A camera head has to hang in front of a rover's mast, and this part joins the two. The mast's two front posts are slotted 20 mm profiles, 100 mm apart between centres, with M5 slot nuts that can sit at any height.

Take the posts' front faces as zero, forward positive. The head's cradle is 206 mm wide and rests on top of your part. Its two M5 screws point down, 140 mm apart and 10 mm forward of zero, and the lab would like to shift the cradle sideways now and then. The cradle starts 1 mm ahead of the posts.

Head and cradle weigh about 1.2 kg, centred some 40 mm forward, and jolts reach 3 g. Screws M5 x 20 with 1 mm washers are in stock for the posts. A white box stands close below, so go no more than 22 mm down from the cradle. Five a year.

Sideways adjustment asks for a slot under the cradle, so I use the same kind of 20 x 20 mm slotted profile as the mast, in 6063, sawn to 200 mm. Its top slot lies 10 mm forward, right under the cradle's screws. At 20 mm high it stays within the space above the box.

The load is light: 1.2 kg at 3 g is 35 N, and 40 mm forward that makes 1.4 Nm of twist on two screws.

Those screws pass through from the front, 100 mm apart. An 11 mm counterbore, 6 mm deep, takes each head down to the profile's core. The screw then bears on the core instead of the slot's thin lips. It has 14 mm left to cross, so 19 mm of shank under the washer reaches 5 mm past the beam into the slot nut. Black anodising keeps it from glinting beside the lenses.

CAD program (build123d, mm):

```python
"""Sensor beam, drawn on end: z runs along it from the rover's right to its left, x points to the rear and y up.

The origin is the middle of its right end, so the posts' front faces lie at x = 10 and forward is -x.
The mast's and the beam's places below are in the rover's own axes: x to its left, y to its rear, z up.
"""

from build123d import *

CLEAR = {3: 3.4, 4: 4.5, 5: 5.5, 6: 6.6, 8: 9}  # clearance holes
PROFILE, SLOT_W, SLOT_LIP, SLOT_INSIDE, SLOT_DEPTH, PROFILE_CORE = 20, 6.2, 1.6, 11, 6, 4.2  # 20 x 20 profile with slot 6
MAST_X = 50
MAST_Y = -205
MAST_HALF = 40
MAST_FRONT = MAST_Y - MAST_HALF - PROFILE / 2
SENSOR_BEAM_L = 200
SENSOR_BEAM_Z = 495
BEAM_COUNTERBORE = 11  # down to the profile's core
EAST = (1, 0, 0)
REAR = (0, 1, 0)
FRONT = (0, -1, 0)
UP = (0, 0, 1)
SIDES = (-1, 1)


def at(point, z=UP, x=None):
    """A place whose z axis points out of the face that it lies on."""
    return Plane(point, x_dir=x, z_dir=z).location


def lifted(places, height):
    return [p * Pos(0, 0, height) for p in places]


def within(parents, places):
    return [parent * p for parent in parents for p in places]


def profile_section():
    half, neck = PROFILE / 2, PROFILE / 2 - SLOT_LIP
    slot = [(half, SLOT_W / 2), (neck, SLOT_W / 2), (neck, SLOT_INSIDE / 2), (neck - 1.7, SLOT_INSIDE / 2), (half - SLOT_DEPTH, 2.8)]
    with BuildSketch() as section:
        RectangleRounded(PROFILE, PROFILE, 1.5)
        with PolarLocations(0, 4):
            Polygon(*slot, *[(u, -v) for u, v in slot[::-1]], align=None, mode=Mode.SUBTRACT)
        Circle(PROFILE_CORE / 2, mode=Mode.SUBTRACT)
    return section.sketch


SENSOR_BEAM = at((-SENSOR_BEAM_L / 2, MAST_FRONT - PROFILE / 2, SENSOR_BEAM_Z), EAST, REAR)
BEAM_SEATS = [at((s * MAST_X, MAST_FRONT, SENSOR_BEAM_Z), FRONT, UP) for s in SIDES]

with BuildPart() as beam:
    extrude(profile_section(), SENSOR_BEAM_L)
    with Locations(*within([SENSOR_BEAM.inverse()], lifted(BEAM_SEATS, PROFILE))):
        CounterBoreHole(CLEAR[5] / 2, BEAM_COUNTERBORE / 2, SLOT_DEPTH, PROFILE)

result = beam.part
```
